- This piece joins the last wrist joint of a robot arm to a force sensor, and shields the sensor.
- Datum: the plane of the wrist's screw holes; + is towards the tool.
- Wrist: a Ø55 spigot ending at +4, with six radial M3 threads at 35, 90, 150, 210, 270 and 325°. Outside, a rubber ring of Ø72 seat lies from –3.8 to +3.8, with a PTFE ring of bore 69.4 on its wrist side.
- Sensor: Ø56, from +10 to +36, with a Ø24 spigot 2 mm high, three M4 threads on radius 19 (30, 150, 270°) and a slot for a 3 mm dowel on the same radius at 90°.
- Tool plate: Ø63, from +36 to +49.6, fixed to the sensor alone; all tool force must pass the sensor. A seal of Ø65.5 free size sits in its rim at about +41.
- An M8 connector leaves sideways at +26, 90°.
- Load: 54 N m in a sudden stop. Splashes and knocks.
- The arm's outside is Ø75.
- 600 a year.

The body must hold the sensor firmly yet never touch the tool plate. It is a cup turned from 6061 bar, so the wrist socket, sensor spigot bore and outer seats stay concentric.

A 6 mm floor separates wrist and sensor. Countersunk M4 screws pass it from the wrist side, where their heads lie flush under the spigot. The lower room is Ø65, which leaves 1 mm all round the tool plate; only the soft seal bridges that gap. The 5 mm wall outside it takes the knocks. It stops at +45, 4.6 mm short of the tool face, so a wide tool stays clear as well.

In a stop that bends the joint, the most loaded radial screw carries about 2 x 54/(6 x 0.0275) = 650 N, which M3 bears easily. Their heads are countersunk and disappear under the rubber ring. The connector gets a milled seat with a short tongue, which sets its key.

CAD program (CadQuery, mm):

```python
"""Flange body. The brief's datum is the plane z = -50 here, and +z points to the wrist, away from the tool."""

import math
import cadquery as cq

R, INNER = 37.5, 34.5  # barrel: outside, inside
SEAM = 50  # output face below the origin
RACE_R = 27.5  # size 14 reducer
DOWEL = 3
DOWEL_LEN = 6
LIP_R = 36
LIP_BAND = 7.6
LIP_END = 4.5
LIP_SEAT = 4
LIP_SCREWS = (35, 90, 150, 210, 270, 325)
TOOL_R = 31.5
FLANGE_END, FLANGE_FLOOR, FLANGE_BORE = -95, -60, 12
SENSOR_BOLTS = (30, 150, 270)
SENSOR_TOP_R = 19
SENSOR_PIN = (SENSOR_TOP_R, 90)
SOCKET_Z, SOCKET_FLAT, SOCKET_SEAT_D = -76, 36, 12  # M8 tool connector
SOCKET_KEY = 4
CLEAR = {2.5: 2.9, 3: 3.4, 4: 4.5, 5: 5.5, 6: 6.6, 8: 9}


def polar(r, angle, z=0):
    return (r * math.cos(math.radians(angle)), r * math.sin(math.radians(angle)), z)


def radial(r, angle, z=0):
    """A place on a barrel, with +z pointing outward."""
    return cq.Plane(origin=polar(r, angle, z), xDir=(0, 0, -1), normal=polar(1, angle))


def broken(points):
    """A closed outline; a third number chamfers that corner."""
    out = []
    for before, here, after in zip(points[-1:] + points[:-1], points, points[1:] + points[:1]):
        if len(here) == 2:
            out.append(tuple(here))
            continue
        for other in (before, after):
            run = math.dist(here[:2], other[:2])
            out.append(tuple(h + (o - h) * here[2] / run for h, o in zip(here[:2], other[:2])))
    return out


def turned(points):
    """A body about z from (radius, z) points."""
    return cq.Workplane("XZ").polyline(broken(points)).close().revolve(360, (0, 0, 0), (0, 1, 0))


def sunk(d, depth):
    """A countersunk hole for ISO 10642, down from z = 0."""
    head, r = 1.12 * d + 0.05, CLEAR[d] / 2
    return turned([(0, 0.2), (head + 0.2, 0.2), (r, r - head), (r, -depth), (0, -depth)])


def lip():
    """From the end face over the wear ring's step and the flat ring's seat to the shoulder."""
    return [(INNER, LIP_END), (INNER, LIP_BAND / 2), (LIP_R, LIP_BAND / 2), (LIP_R, -LIP_BAND / 2)]


def flange_body_outline():
    seam, r = -SEAM, RACE_R
    return [(r, seam + LIP_END, 0.5), *[(x, seam + z) for x, z in lip()], (R, seam - LIP_BAND / 2), (R, FLANGE_END, 1), (TOOL_R + 1, FLANGE_END, 0.5),
            (TOOL_R + 1, FLANGE_FLOOR), (FLANGE_BORE, FLANGE_FLOOR, 0.4), (FLANGE_BORE, seam - LIP_SEAT), (r, seam - LIP_SEAT)]


def socket_flange(wide):
    """Its tongue points at the wrist, and so clocks the connector's keyway."""
    return (
        cq.Workplane(radial(SOCKET_FLAT, 90, SOCKET_Z))
        .center(-SOCKET_KEY / 2, 0)
        .slot2D(SOCKET_KEY + wide, wide)
        .extrude(5)
    )


body = turned(flange_body_outline())
for a in LIP_SCREWS:
    body = body.cut(cq.Workplane(obj=sunk(3, 10).val().moved(cq.Location(radial(LIP_R, a, -SEAM)))))
for a in SENSOR_BOLTS:
    body = body.cut(sunk(4, 7).translate(polar(SENSOR_TOP_R, a, -SEAM - LIP_SEAT)))
body = body.cut(cq.Workplane("XY", origin=polar(*SENSOR_PIN, FLANGE_FLOOR)).circle(DOWEL / 2).extrude(DOWEL_LEN / 2))
body = body.cut(socket_flange(SOCKET_SEAT_D))
body = body.cut(cq.Workplane(radial(SOCKET_FLAT, 90, SOCKET_Z)).circle(4).extrude(-6))

result = body
```
